A robot's boom is swung by a pinion that meshes with a large ring gear, on an open deck under a turntable. Stones and slurry thrown on the deck must be kept away from the pinion.

Datum: the slew axis at the deck's top face; y points to the rear.

- Pinion: axis at y = 160.5 mm, 28.5 mm tip radius, teeth from 14 to 39 mm above the deck.
- Ring gear: 138 mm tip radius, teeth from 14 to 44 mm up. It turns.
- A raised seat, 8 mm high, surrounds the pinion to a radius of 58 mm, and the slew axis to 107.5 mm.
- The turntable's underside is 44 mm above the deck. Fittings under the turntable sweep round at 40 mm above the deck.
- The tower's front wall stands at y = 292 mm.
- No load but splashes and hosing.
- One a machine, 150 a year.

The ring gear closes the front from 14 mm up, so the guard only needs three sides. Under the teeth the deck stays open: slurry that runs in there meets the seat's 8 mm step, and can drain out the same way. One strip of 2 mm S235, laser cut and folded twice into a U, stands on the deck. It is welded there and coated with the hull.

The inside is 128 mm wide, which leaves 6 mm round the seat's 58 mm radius for the weld. The back wall's outer face is at y = 226.5 mm, well short of the tower.

The open ends should come close to the ring without touching it. I end both legs at y = 126.8 mm. Their inner corners are then 142 mm from the slew axis, 4 mm outside the teeth.

The height is a compromise. At 37 mm the guard passes 3 mm under the turning fittings and leaves the top 2 mm of the pinion above its edge. It keeps out what runs or rolls against it along the deck; fine spray can still get over it. So can small stones, through the 7 mm between its edge and the turntable, and those under 6 mm can also slip in between the seat and the ring's teeth. So the guard as drawn does not keep stones away from the pinion, and two things must change. A strip brush goes round the outside of the three walls, with its holder below their edge and its bristles up to the turntable; the fittings can sweep through it. And each leg gets a tongue, 12 mm high, that runs on under the ring's teeth to y = 91.3 mm. It stays 2 mm below the teeth and ends 4 mm from the seat, so that water still drains; grit under 4 mm can still get in there. Until both are done, the pinion needs a look for stones whenever the deck is hosed, and for grit after that.

The part in FreeCAD (millimetres):

```python
"""Pinion guard. Its ends stand 4 from the ring's teeth."""

from math import sqrt
import FreeCAD as App
import Part
from FreeCAD import Vector

MODULE = 3
RING_TEETH = 90
PINION_TEETH = 17
PINION_Y = MODULE * (RING_TEETH + PINION_TEETH) / 2
PINION_GUARD = (66, 37, 2)


def block(half, back, radius):
    """Block from the guard's ends to back, its two upright edges there rounded."""
    box = Part.makeBox(2 * half, back - end, high, Vector(-half, end, 0))
    corners = [e for e in box.Edges
               if abs(e.CenterOfMass.y - back) < 0.01 and abs(e.CenterOfMass.z - high / 2) < 0.01]
    return box.makeFillet(radius, corners)


half, high, t = PINION_GUARD
end = sqrt((MODULE * (RING_TEETH + 2) / 2 + 4) ** 2 - (half - t) ** 2)

# Sheet of thickness t, bent at an inner radius of t
guard = block(half, PINION_Y + half, 2 * t).cut(block(half - t, PINION_Y + half - t, t))

result = guard
Part.show(result)
```
